Design the hand lever of a spring latch, a flat piece that swings level over a trailer's side rail.

From its upright pivot:

- It is welded round a 40 mm boss.
- Inboard, it pushes an upright 8 mm pin forward along a line 72 mm from the pivot, from 11 to 50 mm ahead. A second plate above shares the pin's load.
- Outboard, the handle swings from 7 degrees ahead of square to 21 behind. It passes through a guide 8 mm high on the rail, whose outer face is 233 mm out. The guide's length will suit your width.

The spring pushes the pin back with up to 190 N; in the worst case friction raises that to 800 N. Keep the normal effort under 100 N and leave room for a gloved hand. Outdoors, galvanised. 150 a year.

Effort sets the length. With the pin 72 mm from the pivot and the hand at 318, the spring's 190 N becomes 43 N before friction. The 800 N case needs about 180 N.

The handle is 50 mm wide with a round end, and at least 89 mm of it stands out beyond the rail. Under 180 N it bends at only about 21 MPa. It is laser cut from 6 mm S235, which leaves 2 mm of play in the guide's 8 mm.

The inboard end is a nose of 14 mm radius. With the lever fully back, the nose's centre is on the pin's line, 32 mm ahead of the pivot. It then pushes straight along that line, just when the spring is strongest. Over 28 degrees it moves the pin the 39 mm asked.

A 40.4 mm hole takes the boss, and lever and boss are welded and galvanised together.

The part in FreeCAD (millimetres):

```python
"""Latch lever."""

import FreeCAD as App
import Part
from FreeCAD import Vector

PLATE = 6
SLIP = 0.4  # play of a cut hole round a tube that is welded in
LATCH_R = 27
LATCH_BOSS = 40
LEVER_L = 318
LEVER_W = 50
LEVER_ANGLE = 21
STRIKER_Y = 72
NOSE_AT = (32, STRIKER_Y)
NOSE_R = 14

lever = True

outline = Part.makePolygon([
    Vector(LATCH_R, 0, 0),
    Vector(LATCH_R, STRIKER_Y, 0),
    Vector(NOSE_AT[0], STRIKER_Y + NOSE_R, 0),
    Vector(5, STRIKER_Y + NOSE_R, 0),
    Vector(-LATCH_R + 1, 7, 0),
    Vector(LATCH_R, 0, 0),
])
striker = Part.Face(outline).extrude(Vector(0, 0, PLATE))
corner = Vector(5, STRIKER_Y + NOSE_R, PLATE / 2)
striker = striker.makeFillet(
    12, [e for e in striker.Edges if e.CenterOfMass.distanceToPoint(corner) < 1e-3]
)
nose = Part.makeCylinder(NOSE_R, PLATE, Vector(*NOSE_AT, 0))

plate = Part.makeCylinder(LATCH_R, PLATE).multiFuse([striker, nose])
if lever:
    arm = Part.makeBox(LEVER_W, LEVER_L, PLATE, Vector(-LEVER_W / 2, -LEVER_L, 0))
    arm = arm.fuse(Part.makeCylinder(LEVER_W / 2, PLATE, Vector(0, -LEVER_L, 0)))
    arm = arm.removeSplitter()
    plate = plate.fuse(arm.rotated(Vector(0, 0, 0), Vector(0, 0, 1), -LEVER_ANGLE))
plate = plate.cut(Part.makeCylinder((LATCH_BOSS + SLIP) / 2, PLATE))

result = plate.removeSplitter()
Part.show(result)
```
